Six uprights carry the heavy deck of a grinding machine above its base ring. All six should be the same piece.
- Heights from the floor: the base ring's top is at 155 mm, the underside of the upper rails at 860 mm.
- Both rings are made of rails 50 mm wide, and the uprights are welded between them. The base ring's corners are solid blocks 80 mm square, flush with the frame's outer faces, and four uprights stand on these. Each block's M20 foot thread runs right through and opens partly under the upright's inner corner.
- Across the machine, from its middle, the frame's outer faces lie at 323 mm. At the front, the edge of a door opening lies at 266.5 mm and must stay free.
- Sheet covers the outer side of each upright, and either its front or its rear face.
- Load: the whole machine weighs up to 800 kg, or 7848 N.
- Yearly need: 1080.

A square tube 50 x 50 x 5 mm, sawn to 860 − 155 = 705 mm, fits all six places. Its width equals the rails', so the faces run through flush and the skins lie flat on them.

The door limits the width. From the outer face at 323 mm, a 50 mm tube ends at 273 mm, 6.5 mm clear of the opening. A 60 mm tube would end at 263 mm and stand 3.5 mm into it.

Strength is ample. If one post took the whole machine, the stress would be 7848 N / 803 mm² = 10 MPa at its vent hole.

Welding closes both ends of the two middle posts, and air heated inside would blow through the last of the seam. A 5 mm vent at mid-length lets it out. It passes through the front and the rear wall, so one mouth stays open when a sheet covers the other. The four corner posts also breathe through the foot threads, but the vent does them no harm and keeps all six the same.

S235 tube is stocked in this size and welds without preheating.

CAD program (CadQuery, mm):

```python
"""Post, about its middle: z = 0 lies 507.5 mm above the floor, and y runs from front to rear."""

import cadquery as cq

CAB_Z = 105
TUBE, TUBE_WALL, TUBE_R, TUBE_VENT = 50, 5, 8, 5
DECK_Z = 910
FLOOR_Z = CAB_Z + TUBE
POST_L = DECK_Z - TUBE - FLOOR_Z

length = POST_L

bore = (
    cq.Workplane("XY")
    .box(TUBE - 2 * TUBE_WALL, TUBE - 2 * TUBE_WALL, length)
    .edges("|Z")
    .fillet(TUBE_R - TUBE_WALL)
)
vent = cq.Workplane("XZ").circle(TUBE_VENT / 2).extrude(TUBE / 2, both=True)

tube = (
    cq.Workplane("XY")
    .box(TUBE, TUBE, length)
    .edges("|Z")
    .fillet(TUBE_R)
    .cut(bore)
    .cut(vent)  # lets the air out during welding
)

result = tube
```
